Cover between dry chamber and pump of a pool vacuum, 3 m deep; it carries motor, seals and cells. 50,000 a year.

Datum: shaft axis and chamber mouth; x toward the pump, angles from the top, mm.

- Chamber wall: mean diameter 107.5, 2.4 thick, ends x −1.8, under a 2.5 O-ring. Screw bosses: x 0, radius 61.5, ±30, ±86, ±142.
- Motor: 13 pilot, tip x −9.5. Its plate: front x −12, screws radius 24, ±90.
- Two seals 4 x 10 x 4, x −7.5 to 0.5. A ring 12.8 across and 2 thick, between them and the pilot's tip, keeps them in.
- Three cells, 18.4 across, front ends x −2.3, radius 31, at 145, 180, 215. Their lid's ears: x −7, radius 33 at ±112, 46.7 at 180.
- Pump casing: bore 130.6; screws radius 60, every 60 degrees, seat x 30.5.
- Keys that enter the rim, 2 wide, from radius 62 outward: the housing's at 73, the pump casing's (the program's collar) at 105 and 255, clockwise as seen looking toward the pump.
- Water outlets: radius 56 to 66, 148 to 212.
- Latch spring: top, x −7.8, down to radius 54.

Everything that must line up with the shaft hangs on this piece, so I want it stiff and moulded in one go: PBT with 30% glass.

One stepped bore takes both seals and the motor's pilot, which keeps shaft and seals concentric. The plate is 2.5 mm thick. Held at its seal, it sees about 17 MPa at 3 m (1.28 × 0.029 × 53.75² / 2.5²) before counting the four ribs on its dry side.

The O-ring lies in a 3.3 mm groove that the chamber's wall enters. The groove's outer wall is a skirt 16 mm deep, which stiffens the cover between its screws. Under the latch spring it drops to 4 mm.

A nest 6.5 mm deep holds the cells' front ends. Bosses carry the motor's plate and the lid, and six hollow posts carry the pump casing; they stand outside the O-ring, so their holes never reach the dry side. Two bays in the lower rim let the water through to the outlets.

The part in CadQuery (millimetres):

```python
"""Inner cover. Shuts the dry chamber, and carries motor, seals, battery and pump."""

import math
import cadquery as cq

WALL = 2.5
X = cq.Vector(1, 0, 0)
PILOT_D = 2.3
HARD_PILOT_D = 2.5
CLEAR_D = 3.2
BOSS_D = 6
SEAL_R = 53.75
GLAND_W = 3.3
COVER_SKIRT_H, COVER_SKIRT_GAP, COVER_ROOT_R, GLAND_CORNER_R = 16, 22, 0.9, 0.4  # the gland's outer wall, its gap under the latch, and the walls' roots
COVER_SCREW_R, COVER_SCREWS = 61.5, (30, 86, 142, 218, 274, 330)  # the outlet lies between the lowest two
CLOCK_R, CLOCK_W, COVER_KEY, COLLAR_KEYS = 62, 2, 73, (105, 255)  # keys in the inner cover's rim
MOTOR_X = -14
MOTOR_PILOT = 13
SHAFT_D = 4
PLATE_T = 2
PLATE_HOLES = 48
LIP_SEAL_D = 10
LIP_SEAL_L = 4
CELL_D = 18.4
CELL_R = 31
CELL_STEP = 35
PAD_W = 10
CELL_ANGLES = [180 - CELL_STEP, 180, 180 + CELL_STEP]
VALLEYS = [180 - CELL_STEP / 2, 180 + CELL_STEP / 2]
NEST_H, NEST_WALL, FORK_R, FORK_H, FORK_GAP, FORKS = 6.5, 1.6, 46, 16, 2.1, (125, 235)
PACK_MOUTH = -7
PACK_SCREWS = ((33, 112), (46.7, 180), (33, 248))
COLLAR_L = 33
COLLAR_R = 67.7
COLLAR_BORE_R = 65.3
PUMP_SCREW_R, PUMP_SCREWS, POST_CORE_L = 60, range(0, 360, 60), 19.5
COVER_GATE_R = COLLAR_BORE_R - 1.1


def around(x, radius, angle):
    """The point at a radius from the body's axis, an angle round from the top."""
    return cq.Vector(x, -radius * math.sin(math.radians(angle)), radius * math.cos(math.radians(angle)))


def spoke(x, angle):
    """The workplane square to the body's axis at x, with its own x pointing outward at that angle."""
    return cq.Workplane(cq.Plane(origin=(x, 0, 0), xDir=around(0, 1, angle), normal=(1, 0, 0)))


def polar(radius, angle):
    return radius * math.cos(math.radians(angle)), radius * math.sin(math.radians(angle))


def turn(points, start=(0, 0, 0)):
    """Revolves (along, radius) points about the line through start along x; a point given as (along, radius, r) is a rounded corner."""
    corners = [point[:2] for point in points]
    profile = cq.Sketch().polygon([*corners, corners[0]])
    for x, y, radius in (point for point in points if len(point) == 3):
        profile = profile.reset().vertices(cq.selectors.NearestToPointSelector((x, y, 0))).fillet(radius)
    return cq.Workplane("XY", origin=start).placeSketch(profile.reset()).revolve(360, (0, 0, 0), (1, 0, 0))


def peg(start, way, length, d_start, d_end=None):
    """A round peg or hole, tapered if it has two diameters."""
    if d_end is None:
        return cq.Solid.makeCylinder(d_start / 2, length, start, way)
    return cq.Solid.makeCone(d_start / 2, d_end / 2, length, start, way)


def pilot(start, way, depth, d=PILOT_D):
    """A drafted hole for a thread-forming screw; d holds at half its depth."""
    return peg(start, way, depth, d + 0.011 * depth, d - 0.011 * depth)


def pad(plane, us, vs, height, draft=1.5):
    """A drafted block that stands on a plane and narrows as it rises."""
    lean = abs(height) * math.tan(math.radians(draft))
    (u0, u1), (v0, v1) = sorted(us), sorted(vs)
    u, v = (u0 + u1) / 2, (v0 + v1) / 2
    return (
        plane.moveTo(u, v).rect(u1 - u0, v1 - v0)
        .workplane(offset=height)
        .moveTo(u, v).rect(u1 - u0 - 2 * lean, v1 - v0 - 2 * lean)
        .loft(ruled=True)
    )


def sector(plane, r0, r1, a0, a1):
    mid = (a0 + a1) / 2
    return (
        plane.moveTo(*polar(r1, a0))
        .threePointArc(polar(r1, mid), polar(r1, a1))
        .lineTo(*polar(r0, a1))
        .threePointArc(polar(r0, mid), polar(r0, a0))
        .close()
    )


def kidney(plane, half_width):
    """The outline round the three cells; they lie about the plane's x."""
    r0, r1 = CELL_R - half_width, CELL_R + half_width
    x, y = polar(CELL_R, CELL_STEP)
    dx, dy = polar(half_width, CELL_STEP + 90)
    return (
        plane.moveTo(*polar(r1, -CELL_STEP))
        .threePointArc((r1, 0), polar(r1, CELL_STEP))
        .threePointArc((x + dx, y + dy), polar(r0, CELL_STEP))
        .threePointArc((r0, 0), polar(r0, -CELL_STEP))
        .threePointArc((x + dx, -y - dy), polar(r1, -CELL_STEP))
        .close()
    )


seat, plate, posts = 0.5 - 2 * LIP_SEAL_L, MOTOR_X + PLATE_T, COLLAR_L - WALL
inner, outer, bore, cell = SEAL_R - GLAND_W / 2, SEAL_R + GLAND_W / 2, SHAFT_D / 2 + 0.7, CELL_D / 2 + 0.15

# A nest holds the front ends of the cells, and is open where the leads leave
nest = cq.Workplane()
for angle in CELL_ANGLES:
    nest = nest.union(turn(
        [(1, 0), (1, cell + 2 * NEST_WALL), (0, cell + 2 * NEST_WALL), (0, cell + NEST_WALL + 0.25, COVER_ROOT_R),
         (-NEST_H, cell + NEST_WALL + 0.1), (-NEST_H, 0)],
        around(0, CELL_R, angle)))
for angle in CELL_ANGLES:
    nest = nest.cut(turn(
        [(0, 0), (0, cell, COVER_ROOT_R), (0.6 - NEST_H, cell + 0.1), (-NEST_H, cell + 0.6), (-NEST_H, 0)],
        around(0, CELL_R, angle)))
nest = nest.cut(cq.Solid.makeLoft(
    [kidney(spoke(0, 180), PAD_W / 2 + 1).val(), kidney(spoke(-NEST_H, 180), PAD_W / 2 + 1.2).val()], True))
for angle in VALLEYS:
    nest = nest.cut(pad(spoke(-NEST_H, angle), (CELL_R, inner), (-6, 6), NEST_H))

cover = turn([
    (WALL, bore), (WALL, COLLAR_BORE_R - 0.8), (WALL - 0.5, COLLAR_BORE_R - 0.3), (0, COLLAR_BORE_R - 0.3),
    (0, outer + 1.75, COVER_ROOT_R), (-COVER_SKIRT_H, outer + 1.55), (-COVER_SKIRT_H, outer + 0.6), (1 - COVER_SKIRT_H, outer + 0.18), (0, outer, GLAND_CORNER_R),
    (0, inner, GLAND_CORNER_R), (-3, inner - 0.05), (-4, inner - 0.5), (-4, inner - 1.6), (0, inner - 1.7, COVER_ROOT_R),
    (0, 8.6), (plate, 8.4), (plate, MOTOR_PILOT / 2 + 0.5), (plate + 0.5, MOTOR_PILOT / 2 + 0.1), (seat, MOTOR_PILOT / 2 + 0.05),
    (seat, LIP_SEAL_D / 2 + 0.3), (seat + 0.5, LIP_SEAL_D / 2 + 0.02), (0.5, LIP_SEAL_D / 2 - 0.06), (0.5, bore)])
# The gland's outer wall is a deep skirt, which holds the cover on the O-ring between its screws; it is low under the latch
cover = cover.cut(pad(spoke(-COVER_SKIRT_H, 0), (inner, COLLAR_R), (-COVER_SKIRT_GAP / 2, COVER_SKIRT_GAP / 2), COVER_SKIRT_H - 4, 3))
cover = cover.union(nest)
# Two bays in the rim pass the water to the housing's outlets; three notches take the keys of housing and collar
for side in (-1, 1):
    cover = cover.cut(sector(spoke(-COVER_ROOT_R, 180), outer + 1.8, COLLAR_R, side * 4.5, side * 33.5).extrude(COVER_ROOT_R + WALL))
for angle in (COVER_KEY, *COLLAR_KEYS):
    cover = cover.cut(pad(spoke(WALL, angle), (CLOCK_R - 0.3, COLLAR_R), (-CLOCK_W / 2 - 0.2, CLOCK_W / 2 + 0.2), -WALL, 0))
# The gate lies on the tongue between the bays, which is set back so that its vestige stays clear of the collar
cover = cover.cut(cq.Workplane("XY", origin=(0, -10, -COLLAR_R)).box(WALL, 20, COLLAR_R - COVER_GATE_R, centered=False))
# Two forks keep the battery's leads off the seal
for angle in FORKS:
    for side in (-1, 1):
        cover = cover.union(pad(spoke(0, angle), (FORK_R + side * FORK_GAP / 2, FORK_R + side * (FORK_GAP / 2 + 2)), (-2.5, 2.5), -FORK_H, draft=0.6))
for angle in COVER_SCREWS:
    cover = cover.cut(peg(around(0, COVER_SCREW_R, angle), X, WALL, CLEAR_D))
for angle in PUMP_SCREWS:
    cover = (
        cover.union(turn(
            [(WALL, 0), (WALL, BOSS_D / 2 + 0.5), (posts - 0.5, BOSS_D / 2), (posts, BOSS_D / 2 - 0.5), (posts, 0)],
            around(0, PUMP_SCREW_R, angle)))
        .cut(pilot(around(posts, PUMP_SCREW_R, angle), -X, posts - POST_CORE_L, HARD_PILOT_D))
        .cut(peg(around(0, PUMP_SCREW_R, angle), X, POST_CORE_L, 3.6, 3.1))
    )
for radius, angle, top in [(PLATE_HOLES / 2, 90, plate), (PLATE_HOLES / 2, 270, plate), *[(*at, PACK_MOUTH) for at in PACK_SCREWS]]:
    cover = (
        cover.union(cq.Workplane(obj=peg(around(0, radius, angle), -X, -top, BOSS_D + 0.3, BOSS_D)))
        .cut(pilot(around(top, radius, angle), X, 0.8 - top, HARD_PILOT_D))
    )
# Stiffening ribs on the dry side
for angle in (-60, -20, 20, 60):
    cover = cover.union(pad(spoke(0, angle), (8, inner - 1), (-0.85, 0.85), -3.5))

result = cover
```
